Needed: the front and top cover of an outdoor patrol robot, 120 a year. It closes the tub against rain and carries lamps and sensors. Datum: the floor under the drive axle; y runs rearward.

- Tub rim: top at z 463, sides at x ±220, widening to ±250 behind y 285; front at y −240, rear at y 510. Four M5 nuts in its lip, at x ±235, y 355 and 475, hold the cover.
- Wheels: 400 mm diameter, x 226 to 304 each side.
- Mast foot: y 62, six M6 on a 175 mm circle, cables through the middle.
- Battery, 260 × 100 mm, lifts out at y 437; its strap is 321 mm long.
- Lamps: 46 mm threads at x ±159, z 260. Sonars: 42 × 38 mm at x ±103, z 263.
- Lidar box: 114 mm wide, y −229 to −92, welded in.
- Bumper arms bolt on below the nose, at x ±134; stays behind take their 400 N.
- A floor sensor looks out under the nose.
- The tub draws its cooling air from under the nose. Two M5 screws that hold the nose to the tub are driven up from there, at x ±112.5, y −224.
- Decks above pass on 300 N. The front one is screwed to two M4 nuts in the cover, at x ±97, y −58.

One blank of 1.9 mm 5052 sheet makes the whole cover, so only the lidar box's weld faces the rain at the front. It is laser-cut with its openings and then bent: first the side skirts, then the nose from its chin up.

The shelf lies at z 465, on the tub's rim and 63 mm clear of the tyres. It is 570 mm wide and covers 59 of the 78 mm of each tyre. The nose is only 440 mm wide, like the tub that it closes, and the 40 degree slope widens above the wheels. Skirts 10 to 60 mm deep stiffen the shelf where it overhangs; they hang over the tyres and clear them by 26 mm.

The hatch of 424 by 307 mm passes the battery and its strap. The chin slopes back under the nose, where its slots face away from rain; the floor sensor sits on a small bent tab and looks through one of them. The bumper's screws pass straight through to the stays, so the sheet is only clamped.

CAD program (build123d, mm):

```python
"""Hood."""

from itertools import combinations
from math import atan2, cos, radians, sin, tan
from build123d import *

SHEET = 1.9
THICK = 3.04
SLAB = 7.94
BEND = 2
SEAM = 0.2
CLEAR = {3: 3.4, 4: 4.5, 5: 5.5, 6: 6.6, 8: 9, 10: 11}  # ISO 273 medium holes
CLINCH = {3: (4.2, 6.3, 1.5), 4: (5.4, 7.9, 2), 5: (6.4, 8.7, 2), 6: (8.7, 11, 4)}  # clinch nuts: hole, body, height
NOSE_Y, NOSE_X, NOSE_Z0, NOSE_Z1 = -242, 220, 202, 349
CHIN_Y, CHIN_X, CHIN_Z = -203, 192, 155
SHELF_Y, SHELF_X, SHELF_Z = -105, 285, 465
WING = [(NOSE_X, 362), (226, 377), (240, 387), (SHELF_X, 400)]  # x, z along the wheel notch
SKIRT = [(533, 455), (436, 445), (-16, 433), (-102, 405)]  # y, z of its lower edge
TAIL_Y, TAIL_X, CORNER_Y = 580, 242, 535
SLOT_COUNT, SLOT_PITCH, SLOT_W, SLOT_L, SLOT_AT = 6, 45, 22, 40, 32
GROUND_X, GROUND_SCREWS, GROUND_SCREW_Y = -SLOT_PITCH / 2, 24, -192  # the ground sensor looks out of the third slot
GROUND_BACK = -178
GROUND_TAB = 44
LAMP_X = 159
LAMP_Z = 260
LAMP_THREAD = 46
SONAR_X = 103
SONAR_Z = 263
SONAR_W = 42
SONAR_H = 38
HATCH_X, HATCH_Y0, HATCH_Y1, MAST_HOLE = 212, 185, 492, 125  # openings under the decks
BOX_X, BOX_Y0, BOX_Y1 = 57, -229, -92
BROW_X, BROW_Y, BROW_SWEEP, BROW_LEAN = 70, -55, 0.35, 0.46  # sweep: y for each x; lean: y for each z
TAB_X0 = 82
TAB_X1 = 104
TAB_L = 22
HOOD_SCREW_X = 235
HOOD_SCREW_YS = (355, 475)
ARM_X = 152
ARM_FOOT = 26
ARM_SCREWS = (23, 47)
MAST_Y = 62
FOOT_PCD = 175
X, Y, Z = Vector(1, 0, 0), Vector(0, 1, 0), Vector(0, 0, 1)
SIDES = (-1, 1)
UNDER = SHELF_Z - SHEET
GLACIS = atan2(SHELF_Z - NOSE_Z1, SHELF_Y - NOSE_Y)
CHIN_DOWN = Vector(0, CHIN_Y - NOSE_Y, CHIN_Z - NOSE_Z0).normalized()
CHIN = Plane((0, NOSE_Y, NOSE_Z0), x_dir=X, z_dir=CHIN_DOWN.cross(X))  # its y runs up the chin


def at(point, way=Z, across=None):
    """A place whose z points along way."""
    return Location(Plane(Vector(point), x_dir=across, z_dir=way))


def sunk(places, depth):
    return [p * Pos(0, 0, -depth) for p in places]


def within(frames, places):
    return [f * p for f in frames for p in places]


def ring(pcd, count, z=0, first=0, way=Z):
    return [Rot(0, 0, first + k * 360 / count) * at((pcd / 2, 0, z), way) for k in range(count)]


def row(count, pitch):
    return [(k - (count - 1) / 2) * pitch for k in range(count)]


def glacis_y(z):
    return NOSE_Y + (z - NOSE_Z1) / tan(GLACIS)


def brow(x, z):
    """The point of the deck's swept front at x and z."""
    return Vector(x, BROW_Y + BROW_SWEEP * max(abs(x) - BROW_X, 0) + BROW_LEAN * (z - SHELF_Z), z)


def left(points):
    return [Vector(-Vector(p).X, Vector(p).Y, Vector(p).Z) for p in points]


def both(points):
    """A right half outline, closed by its mirror image."""
    return [*points, *left(points)[::-1]]


def rod(d, z0, z1, places=(Location(),), mode=Mode.ADD):
    with Locations(*sunk(places, -(z0 + z1) / 2)):
        Cylinder(d / 2, abs(z1 - z0), mode=mode)


def block(xs, ys, zs, radius=0, along=Axis.Z, places=(Location(),), mode=Mode.ADD):
    """A box between the limits given, its edges along one axis rounded."""
    box = Solid.make_box(*(abs(b - a) for a, b in (xs, ys, zs)), Plane((min(xs), min(ys), min(zs))))
    with Locations(*places):
        add(box.fillet(radius, box.edges().filter_by(along)) if radius else box, mode=mode)


def span(size, centre=0):
    return centre - size / 2, centre + size / 2


def drill(places, d, depth, above=0):
    rod(d, -depth, above, places, Mode.SUBTRACT)


def pierce(places, d):
    """Holes through the one sheet that lies at or just under each place."""
    drill(places, d, 12, 1)


def fold(out, *panels, t=SHEET, r=BEND):
    """Folded sheet from the corners of its outer faces. The first panel looks toward out;
    each later one shares one edge with an earlier one, and a bend of inside radius r joins them there."""
    edges = lambda p: list(zip(p, [*p[1:], p[0]]))
    normal = lambda p: sum((a.cross(b) for a, b in edges(p)), Vector()).normalized()
    panels = [[Vector(c) for c in p] for p in panels]
    if normal(panels[0]).dot(out) < 0:
        panels[0].reverse()
    for i, j in combinations(range(len(panels)), 2):
        if any(e in edges(panels[i]) for e in edges(panels[j])):
            panels[j].reverse()
    normals, setbacks, bends = [normal(p) for p in panels], [[0] * len(p) for p in panels], []
    for i, j in combinations(range(len(panels)), 2):
        for k, (a, b) in enumerate(edges(panels[i])):
            if (b, a) in edges(panels[j]):
                m, turn = edges(panels[j]).index((b, a)), normals[i].cross(normals[j])
                angle, radius = normals[i].get_angle(normals[j]), r + t if turn.dot(b - a) > 0 else -r
                setbacks[i][k] = setbacks[j][m] = abs(radius) * tan(radians(angle / 2))
                bends.append((i, k, j, m, turn, angle, radius))
    flats = []
    for panel, n, back in zip(panels, normals, setbacks):
        ways = [(b - a).normalized() for a, b in edges(panel)]
        slide = lambda k: (ways[k] * back[k - 1] - ways[k - 1] * back[k]) / ways[k - 1].cross(ways[k]).dot(n)
        flats.append([c + slide(k) if back[k] or back[k - 1] else c for k, c in enumerate(panel)])
    solids = [Solid.extrude(Face(Wire.make_polygon(f)), n * -t) for f, n in zip(flats, normals)]
    for i, k, j, m, turn, angle, radius in bends:
        (a, b), (d, c), n = edges(flats[i])[k], edges(flats[j])[m], normals[i]
        way = (b - a).normalized()
        a, b = a + way * max((c - a).dot(way), 0), b + way * min((d - b).dot(way), 0)
        solids.append(Solid.revolve(Face(Wire.make_polygon([a, b, b - n * t, a - n * t])), angle, Axis(a - n * radius, turn)))
    add(solids[0].fuse(*solids[1:]))


LAMPS = [at((s * LAMP_X, NOSE_Y, LAMP_Z), -Y, X) for s in SIDES]
FRONT_SONARS = [at((s * SONAR_X, NOSE_Y, SONAR_Z), -Y, X) for s in SIDES]
GROUND_FEET = [at((GROUND_X + s * GROUND_SCREWS / 2, GROUND_SCREW_Y, CHIN_Z), -Z) for s in SIDES]
HOOD_SCREWS = [at((s * HOOD_SCREW_X, y, SHELF_Z)) for s in SIDES for y in HOOD_SCREW_YS]
TAB_WAY = Vector(BROW_SWEEP, -1, 0).normalized()
TAB_SCREWS = [at(p) for p in both([brow((TAB_X0 + TAB_X1) / 2, SHELF_Z + SHEET) + TAB_WAY * (TAB_L - 9)])[::-1]]
ARM_FEET = [CHIN.location * at((s * (ARM_X - ARM_FOOT + 8), -a, THICK)) for s in SIDES for a in ARM_SCREWS]
MAST = Pos(0, MAST_Y, 0)
FOOT_BOLTS = ring(FOOT_PCD, 6, SLAB)

shelf = [(SHELF_X, SHELF_Y, SHELF_Z), (SHELF_X, SKIRT[0][0], SHELF_Z), (SHELF_X - 8, SKIRT[0][0], SHELF_Z), (SHELF_X - 8, CORNER_Y + 8, SHELF_Z), (TAIL_X, TAIL_Y, SHELF_Z)]
brim, sill, chin = (NOSE_X, NOSE_Y, NOSE_Z1), (NOSE_X, NOSE_Y, NOSE_Z0), (CHIN_X, CHIN_Y, CHIN_Z)
under = lambda z: (SHELF_X, glacis_y(z) + (SHEET + SEAM) / sin(GLACIS), z)
skirt = [*shelf[:2], *((SHELF_X, *p) for p in SKIRT), under(WING[-1][1] - 1), under(SHELF_Z - 6), (SHELF_X, SHELF_Y, SHELF_Z - 6)]
slope = Plane((0, SHELF_Y, SHELF_Z), x_dir=X, z_dir=(0, -sin(GLACIS), cos(GLACIS)))
root = [Vector(x, CHIN_Y, CHIN_Z) for x in span(GROUND_TAB, GROUND_X)]
relief = lambda corner, way: [corner + X * way * 2.5, corner + X * way * 2.5 - CHIN_DOWN * 4, corner - CHIN_DOWN * 4]
lip, tab = [*both([chin, sill]), *relief(root[0], -1), *root, *relief(root[1], 1)[::-1]], [*root, *(corner + Y * (GROUND_BACK - CHIN_Y) for corner in root[::-1])]
with BuildPart() as part:
    fold(Z, both(shelf), both([brim, *((x, glacis_y(z), z) for x, z in WING), shelf[0]]), both([sill, brim]), lip, tab, skirt, left(skirt))
    block(span(2 * BOX_X + 2 * SEAM), ((BOX_Y0 + 2.5 - SHELF_Y) / cos(GLACIS), 0), (-5, 1), places=[slope.location], mode=Mode.SUBTRACT)
    block(span(2 * BOX_X + 2 * SEAM), (SHELF_Y - 2, BOX_Y1 + SEAM), (SHELF_Z - 6, SHELF_Z + 1), mode=Mode.SUBTRACT)
    block(span(2 * HATCH_X), (HATCH_Y0, HATCH_Y1), (UNDER - 1, SHELF_Z + 1), 20, mode=Mode.SUBTRACT)
    block(span(SLOT_W), span(SLOT_L, -SLOT_AT), (-3, 1), 7, places=[CHIN.location * Pos(x, 0, 0) for x in row(SLOT_COUNT, SLOT_PITCH)], mode=Mode.SUBTRACT)
    block(span(SONAR_W + 0.4), span(SONAR_H + 0.4), (-5, 1), 4, places=FRONT_SONARS, mode=Mode.SUBTRACT)
    pierce(LAMPS, LAMP_THREAD + 0.5)
    pierce([MAST * Pos(0, 0, SHELF_Z)], MAST_HOLE)
    pierce(within([MAST * Pos(0, 0, SHELF_Z)], FOOT_BOLTS), CLEAR[6])
    pierce(HOOD_SCREWS, CLEAR[5])
    pierce(TAB_SCREWS, CLINCH[4][0])
    pierce(ARM_FEET + GROUND_FEET, CLEAR[4])

result = part.part
```
